A robot's elbow joint has to carry the forearm at a right angle to its axis. This part makes the corner, with the arm's wires running inside. 600 a year, painted, IP54.

Datum: the elbow axis, at the plane where the part begins.

- Joint side: a spigot 104.9 mm in diameter enters by 10.5 mm. It has twelve radial M4 threads 5.25 mm in, and a 3 mm clocking pin 3.5 mm in that stands 2.2 mm proud. The joint is 114.4 mm across.
- Forearm side: a tube with a 65 mm bore, 21 mm deep, and 74.4 mm outside. Its axis lies 58.5 mm from the datum plane and its end 67 mm from the elbow axis. Twelve countersunk M4 holes are 7 mm from that end, with a slot for a 3 mm clocking pin 3.5 mm from it. The joint may be bonded.
- The joint's pin is on the side toward the forearm, and the tube's slot on the side toward the joint. Each lies midway between two screws.
- A 1 mm rubber band covers the screws on the joint side.
- Peak torque 150 N m about the elbow axis.

Between the two ends the part must turn 90° and shrink from 114.4 to 74.4 mm, hollow all the way. Milling that inside from solid is awkward; a sand casting round one bent core gives it directly, and 600 a year suits the process. The alloy is A356, with 4.5 mm walls.

The section narrows steadily through the bend, so there is no step outside to catch on. Both ends are then turned, as only they need accuracy. The large end gets the socket, a slot for the pin and a recess for the band.

The small end is a spigot 20 mm long. Its bore narrows to 53 mm, which leaves 6 mm of metal for the M4 threads. At 150 N m the spigot sees about 13 MPa with the holes taken out. It is bonded as well as screwed, over about 4,000 mm², so that reversing loads don't work the screws loose.

CAD program (CadQuery, mm):

```python
"""Elbow bend."""

import cadquery as cq

WRIST_OFFSET = 109.2  # the arm's fifth axis beside its first
PRESS = 0.01  # a side, on a pressed shaft
BOND = 0.025  # a side, for adhesive
SEAM_GAP = 1  # between two links
CLEARANCE = {2: 2.4, 2.5: 2.9, 3: 3.4, 4: 4.5, 5: 5.5, 6: 6.6}
BAND_WALL = 1
KEY_PIN, KEY_PROUD, KEY_DEPTH, KEY_PLAY = (3, 8), 2.2, 3.5, 0.05  # the pin that clocks a seam, under the band

LARGE_NOSE, LARGE_BRANCH_R, LARGE_BRANCH = 62, 57.2, 73
LARGE_WAY_R = 50.5  # inside of the casting
LARGE_SOCKET_R, LARGE_SOCKET, LARGE_SEAM_SCREW, LARGE_SEAM_N = 52.5, 10.5, (4, 12), 12  # seam to the next link
LARGE_BAND_R = LARGE_BRANCH_R - BAND_WALL
LARGE_NEXT_FACE = -LARGE_NOSE - SEAM_GAP

SMALL_NOSE, SMALL_BRANCH_R, SMALL_BRANCH = 46, 37.2, 47.7
SMALL_NEXT_FACE = -SMALL_NOSE - SEAM_GAP

ROOT_SOCKET_R, ROOT_SOCKET, ROOT_RIM_R, ROOT_SEAM_SCREW, ROOT_SEAM_N = 32.5, 14, 26.5, (4, 10), 12
ROOT_SPIGOT_R = ROOT_SOCKET_R - BOND
FOREARM_SPIGOT = 20
ELBOW_REACH = 67  # elbow axis to the end of the forearm tube
ELBOW_WALL = 4.5
ELBOW_SECTIONS = ((0, 57.2), (22.5, 52), (45, 45), (67.5, 39.5), (90, 37.2))  # angle of the bend, radius

LARGE_STEP, SMALL_STEP = LARGE_BRANCH - LARGE_NEXT_FACE, SMALL_BRANCH - SMALL_NEXT_FACE
ELBOW_RISE = LARGE_STEP + SMALL_STEP - WRIST_OFFSET + LARGE_NEXT_FACE


def turn(axis, angle):
    return cq.Location((0, 0, 0), axis, angle)


ELBOW_MOUTH = cq.Location((ELBOW_REACH, 0, ELBOW_RISE)) * turn((0, 1, 0), 90)


def radial(r, count, z, start=None):
    start = 180 / count if start is None else start
    return [
        turn((0, 0, 1), start + 360 * k / count) * cq.Location((r, 0, z)) * turn((0, 1, 0), 90)
        for k in range(count)
    ]


def pattern(cutter, places):
    return cq.Workplane(obj=cq.Compound.makeCompound([cutter.moved(place) for place in places]))


def quartered(r):
    return cq.Wire.assembleEdges([cq.Edge.makeCircle(r, angle1=a, angle2=a + 90) for a in range(0, 360, 90)])


def elbow_body(wall=0.0):
    """The reducing bend between its two straight ends; with a wall, the room inside."""
    inner = ELBOW_REACH - 2 - LARGE_BRANCH_R
    start = ELBOW_RISE - SMALL_BRANCH_R - inner
    pivot = cq.Location((LARGE_BRANCH_R + inner, 0, start))
    sections = [
        quartered(ROOT_RIM_R if wall and angle == 90 else r - wall).moved(
            pivot * turn((0, 1, 0), angle) * cq.Location((-inner - r, 0, 0))
        )
        for angle, r in ELBOW_SECTIONS
    ]
    base = cq.Solid.extrudeLinear(quartered(LARGE_BRANCH_R - wall), [], cq.Vector(0, 0, start))
    mouth = cq.Solid.extrudeLinear(
        quartered(ROOT_RIM_R if wall else SMALL_BRANCH_R),
        [],
        cq.Vector(0, 0, 2 + (FOREARM_SPIGOT if wall else 0)),
    ).moved(ELBOW_MOUTH * cq.Location((0, 0, -2)))
    return cq.Workplane(obj=cq.Solid.makeLoft(sections)).union(base).union(mouth)


spigot = cq.Solid.makeCylinder(ROOT_SPIGOT_R, FOREARM_SPIGOT).moved(ELBOW_MOUTH)
elbow = elbow_body().union(spigot).cut(elbow_body(ELBOW_WALL))

# shoulder of the socket
shoulder = cq.Workplane("XY").circle(LARGE_BAND_R - 1).circle(LARGE_WAY_R).extrude(LARGE_SOCKET + 2.5)
elbow = elbow.union(shoulder)

# The bore for the spigot, the slot for its pin and the recess for the band.
bore = cq.Workplane("XY", origin=(0, 0, -1)).circle(LARGE_SOCKET_R).extrude(LARGE_SOCKET + 1)
recess = (
    cq.Workplane("XY", origin=(0, 0, -1))
    .circle(LARGE_BRANCH_R + 1)
    .circle(LARGE_BAND_R)
    .extrude(LARGE_SOCKET + 1)
)

# Seen from outside, with x into the socket; it flares at the mouth.
half, mouth_x, end = (KEY_PIN[0] + KEY_PLAY) / 2, -KEY_DEPTH, 0.5
key_slot = (
    cq.Workplane(cq.Plane((LARGE_SOCKET_R - 0.5, 0, KEY_DEPTH), xDir=(0, 0, 1), normal=(1, 0, 0)))
    .moveTo(mouth_x - 1.5, -half - 2)
    .lineTo(mouth_x + 0.5, -half)
    .lineTo(end, -half)
    .threePointArc((end + half, 0), (end, half))
    .lineTo(mouth_x + 0.5, half)
    .lineTo(mouth_x - 1.5, half + 2)
    .close()
    .extrude(LARGE_BRANCH_R - LARGE_SOCKET_R + 1)
)
elbow = elbow.cut(bore).cut(recess).cut(key_slot)

# countersunk screw holes through the socket
d = LARGE_SEAM_SCREW[0]
r, depth, sink = CLEARANCE[d] / 2, LARGE_BAND_R - LARGE_SOCKET_R + 0.5, 2.24 * d + 0.5
socket_hole = (
    cq.Workplane("XZ")
    .polyline([
        (0, -depth), (r, -depth), (r, r - sink / 2),
        (sink / 2 + 0.95, 0.95), (sink / 2 + 0.95, 1), (0, 1),
    ])
    .close()
    .revolve(360, (0, 0, 0), (0, 1, 0))
    .val()
)
elbow = elbow.cut(pattern(socket_hole, radial(LARGE_BAND_R, LARGE_SEAM_N, LARGE_SOCKET / 2)))

# screw holes and pin hole in the spigot
depth = ROOT_SOCKET_R - ROOT_RIM_R + 0.5
spigot_hole = cq.Solid.makeCylinder(ROOT_SEAM_SCREW[0] / 2, depth + 1, cq.Vector(0, 0, -depth))
spigot_places = [ELBOW_MOUTH * place for place in radial(ROOT_SOCKET_R, ROOT_SEAM_N, ROOT_SOCKET / 2)]
elbow = elbow.cut(pattern(spigot_hole, spigot_places))

depth = KEY_PIN[1] - KEY_PROUD + 1
key_hole = cq.Solid.makeCylinder((KEY_PIN[0] - PRESS) / 2, depth + 1, cq.Vector(0, 0, -depth))
elbow = elbow.cut(pattern(key_hole, [ELBOW_MOUTH * radial(ROOT_SOCKET_R, 1, KEY_DEPTH, 0)[0]]))

result = elbow
```
